- Frames the power button of a window cleaning robot, guides its key, and shows the light of two lamps on the board below.
- Datum: button axis and the board's top face; y points to the robot's end.
- The housing's opening is a rounded triangle: corner radius about 6.5 at the skin, centred on (±7, −4.2) and (0, 7.6).
- The skin is 2 mm thick. Its outside is an arc of radius 272 along y, whose crest is 25 high at y = −81, crowned with radius 150 across.
- The key has corner radii of about 4.5 on the same centres and slides 0.8 mm along the axis. Released, its flange (corner radius about 6.1) must stop 3.2 mm below the skin's outside, under a spring force of 3.4 N.
- Board and housing are screwed together after this part is in.
- The board is 44 mm wide and reaches from y = −22 to 16. On it stand the switch, 6 × 6 on the axis, and a socket, 10 × 4.5 at (0, −18).
- 50,000 a year.

The lamps sit under this part, so it has to pass light: smoked polycarbonate, injection moulded. It is a triangular frame with a rim 1.6 mm wide, about 0.1 mm clear of the opening and 0.25 mm clear of the key. It stands 0.3 mm proud of the skin and follows its curve.

A flange reaches 2.1 mm beyond the frame just under the skin, so the part can't come out upward. The flange's underside lies 3.2 mm deep and is the key's stop. Three legs, 2 mm across at the tip, reach from the flange to the board. The skin slopes, so the two at the base stand about 13 mm free and the one at the apex about 4. Between board and skin the bezel is held without screws or glue.

All walls have 0.6° of draft along the button's axis, and the mould parts along the flange, out of sight. The core for the key's opening comes from below and shuts off at the rim's upper inner edge. That edge shows and lies beside the key, so it must be kept free of flash.

The part in build123d (millimetres):

```python
"""Button bezel. Smoked, so that the lamps under it show through.
The button's axis is at x = 0, y = 81, and the board's top face at z = 52."""

import functools
import math
from build123d import *

TOP_Z = 77
WALL = 2
DRAFT = 1
FINE_DRAFT = 0.6
ARCH_R = 272
CROWN_R = 150
BUTTON_BASE, BUTTON_APEX, BUTTON_X, BUTTON_R, BEZEL_W = 76.8, 88.6, 7, 6.5, 1.6
KEY_BOARD_TOP = 52


def tan(angle):
    return math.tan(math.radians(angle))


def sag(r, d):
    return r - math.sqrt(r * r - d * d)


def arch_z(x, y):
    return TOP_Z - sag(CROWN_R, x) - sag(ARCH_R - sag(CROWN_R, x), y)


ARCH_AXIS = Axis((0, 0, TOP_Z - ARCH_R), (1, 0, 0))
CUT = Mode.SUBTRACT


def prism(sketch, z0, z1, draft=DRAFT, mode=Mode.ADD):
    """The sketch, drawn from z0 to z1 and narrowing by the draft on its way."""
    way = Vector(0, 0, abs(z1 - z0))
    solids = [Solid.extrude_taper(f, way, draft) if draft else Solid.extrude(f, way) for f in sketch.faces()]
    add([(s.mirror(Plane.XY) if z1 < z0 else s).moved(Pos(0, 0, z0)) for s in solids], mode=mode)


def posts(spots, d, root, tip, draft=FINE_DRAFT, mode=Mode.ADD):
    """Round bosses or holes that are d across at their tip. Root and tip are heights, or functions of the place."""
    solids = []
    for x, y in spots:
        a, b = (z(x, y) if callable(z) else z for z in (root, tip))
        at, h = Plane((x, y, a), x_dir=(1, 0, 0), z_dir=(0, 0, b - a)), abs(b - a)
        solids.append(Solid.make_cone(d / 2 + h * tan(draft), d / 2, h, at) if draft else Solid.make_cylinder(d / 2, h, at))
    add(solids, mode=mode)


def dome(axis, top, across, half, turn):
    """All that lies under a surface which is curved both ways."""
    with BuildPart() as p:
        with BuildSketch(Plane.XZ) as s:
            with BuildLine():
                z = top - half**2 / (2 * across)
                Bezier((-half, z), (0, 2 * top - z), (half, z))
                Polyline((half, z), (half, -20), (-half, -20), (-half, z))
            make_face()
        revolve(s.sketch.rotate(axis, -turn), axis, 2 * turn)
    return p.part


@functools.cache
def under_arch(depth):
    return dome(ARCH_AXIS, TOP_Z - depth, CROWN_R - depth, 60, 40)


def triangle(grow):
    """The button's outline."""
    with BuildSketch() as s:
        Polygon((-BUTTON_X, BUTTON_BASE), (BUTTON_X, BUTTON_BASE), (0, BUTTON_APEX), align=None)
        offset(amount=BUTTON_R + grow)
    return s.sketch


def layer(sketch, top, bottom, draft=FINE_DRAFT):
    """The part of an upright prism that lies between two depths under the skin's outside."""
    with BuildPart() as p:
        prism(sketch, KEY_BOARD_TOP, TOP_Z, draft)
        add(under_arch(top), mode=Mode.INTERSECT)
        add(under_arch(bottom), mode=CUT)
    return p.part


BEZEL_LEGS = [(-6, BUTTON_BASE - BUTTON_R - 1), (6, BUTTON_BASE - BUTTON_R - 1), (0, BUTTON_APEX + BUTTON_R + 1)]

with BuildPart() as p:
    add(layer(triangle(0), -0.3, WALL + 0.6))
    add(layer(triangle(2.1), WALL + 0.02, WALL + 1.2))  # flange and legs
    posts(BEZEL_LEGS, 2, lambda x, y: arch_z(x, y) - WALL - 0.7, KEY_BOARD_TOP)
    prism(triangle(-BEZEL_W), KEY_BOARD_TOP, TOP_Z, FINE_DRAFT, CUT)

result = p.part
```
